The steel rear rail of a tilt stage ends 2 mm inside the stage's left side, and its open ball groove must be covered there, flush with that side. Measured from the corner where the base's cheek meets a shoulder behind the rail, the rail's end face reaches 11 mm forward and 12 mm up, with an M2 thread 3 mm forward and 7.2 mm up; the cheek lies below, the shoulder rises 2 mm behind, and a platform swings past 12 mm forward and, at its nearest, about 1 mm above the rail's top corner. There is no load, the air is clean, and the yearly need is 200.

A plain plate is enough to keep dirt out of a groove end. It is laser-cut from 2 mm 5052 sheet, which brings it flush with the stage's side, and then drilled and countersunk in a jig.

It measures 10.55 × 11.85 mm. It stands 0.15 mm clear of the cheek and the shoulder, so it drops in without fitting. Its top is level with the rail's, because anything higher would use up the 1 mm to the swinging platform. Its front edge stops 0.3 mm behind the rail's face, so it can't reach into the gap where the balls run.

One countersunk M2 screw holds it. The cheek and shoulder stop it from turning far. The countersink makes the plate left-handed.

The model, in build123d:

```python
"""Rear cap left, drawn lying flat: from the corner of cheek and shoulder x runs forward and y up; z runs outward from the rail's end face."""

from math import radians, tan
from typing import NamedTuple
from build123d import *

DOWN = (0, 0, -1)
SIDES = (-1, 1)
PITCH = {2: 0.4, 2.5: 0.45, 3: 0.5, 4: 0.7, 6: 1.0}
DRILL_POINT = 140
CAP_T = 2
REAR_ROW = 94
ROW_GAP = 1
REAR_FACE = REAR_ROW + ROW_GAP / 2
REAR_RAIL_TOP = 33.3
SHOULDER_Y = 105.5
EAR_Z = 21.3
REAR_CAP_SCREW = (102.5, 28.5)
CAP_PLAY = 0.15


class Holes(NamedTuple):
    """A group of like holes. Depths count from the mouth; a thread or a reamed bore has its full size that far."""

    name: str
    at: list
    way: tuple
    d: float
    depth: float
    kind: str = "drill"
    through: bool = False
    counterbore: tuple = None
    countersink: float = 0

    @property
    def drill_d(self):
        return {"drill": self.d, "ream": round(self.d - 0.2, 1), "tap": self.d - PITCH.get(self.d, 0)}[self.kind]

    @property
    def drill_depth(self):
        return self.depth + (0 if self.through else {"drill": 0, "ream": 0.6, "tap": 1.6 * PITCH.get(self.d, 0)}[self.kind])

    def seats(self, out=0):
        """Where a screw or pin sits: on the counterbore's floor or the mouth, or so far outside it; z points out."""
        sunk = self.counterbore[1] if self.counterbore else 0
        return [Plane(Vector(p) + Vector(self.way) * (sunk - out), z_dir=-Vector(self.way)).location for p in self.at]


def sunk_m2(at, thickness, way=DOWN):
    return Holes("countersunk M2 holes", at, way, 2.4, thickness, through=True, countersink=4.4)


REAR_CAP_HOLE = {s: sunk_m2([(s * (REAR_CAP_SCREW[0] - SHOULDER_Y), REAR_CAP_SCREW[1] - EAR_Z, CAP_T)], CAP_T) for s in SIDES}


def block(x, y, z, mode=Mode.ADD):
    """A box between two values on each axis."""
    with Locations((min(x), min(y), min(z))):
        Box(*(abs(b - a) for a, b in (x, y, z)), align=Align.MIN, mode=mode)


def turned(*outline):
    """A solid of revolution about z, from (radius, z) corners."""
    with BuildPart(mode=Mode.PRIVATE) as body:
        with BuildSketch(Plane.XZ):
            with BuildLine():
                Polyline(*outline, close=True)
            make_face()
        revolve(axis=Axis.Z)
    return body.part


def drill(*groups):
    """Cuts groups of holes, each with its counterbore, chamfer and drill point."""
    for h in groups:
        r, core, rim = h.d / 2, h.drill_d / 2, h.countersink / 2
        if h.counterbore:
            mouth = [(h.counterbore[0] / 2, 0), (h.counterbore[0] / 2, h.counterbore[1]), (r, h.counterbore[1])]
        else:
            mouth = [(rim, 0), (r, rim - r)] if rim else [(r, 0)]
        pilot = [(core, h.depth), (core, h.drill_depth)] if core < r else []
        floor = [(0, h.depth)] if h.through else [*pilot, (0, h.drill_depth + core / tan(radians(DRILL_POINT / 2)))]
        cutter = turned((0, 0), *mouth, (r, h.depth), *floor)
        with Locations(*(Plane(p, z_dir=h.way).location for p in h.at)):
            add(cutter, mode=Mode.SUBTRACT)


def make_rear_cap_right():
    with BuildPart() as cap:
        block((REAR_FACE + 2 * CAP_PLAY - SHOULDER_Y, -CAP_PLAY), (CAP_PLAY, REAR_RAIL_TOP - EAR_Z), (0, CAP_T))
        drill(REAR_CAP_HOLE[1])
    return cap.part


def shank(d, length):
    tip = 0.12 * d
    return [(d / 2, tip - length), (d / 2 - tip, -length), (0, -length)]


def cross_recess(z):
    with BuildSketch(Plane.XZ, Plane.YZ) as wings:
        Polygon((-0.35, z - 1.1), (0.35, z - 1.1), (1.05, z), (-1.05, z), align=None)
    extrude(wings.sketch, 0.22, both=True, mode=Mode.SUBTRACT)


def make_countersunk_screw():
    with BuildPart() as screw:
        add(turned((0, 0), (1.9, 0), (1.9, -0.3), (1, -1.2), *shank(2, 5)))
        cross_recess(0)
    return screw.part


sunk = make_countersunk_screw()

right = make_rear_cap_right()
with BuildPart() as cap:
    mirror(right, about=Plane.YZ)

result = cap.part
```
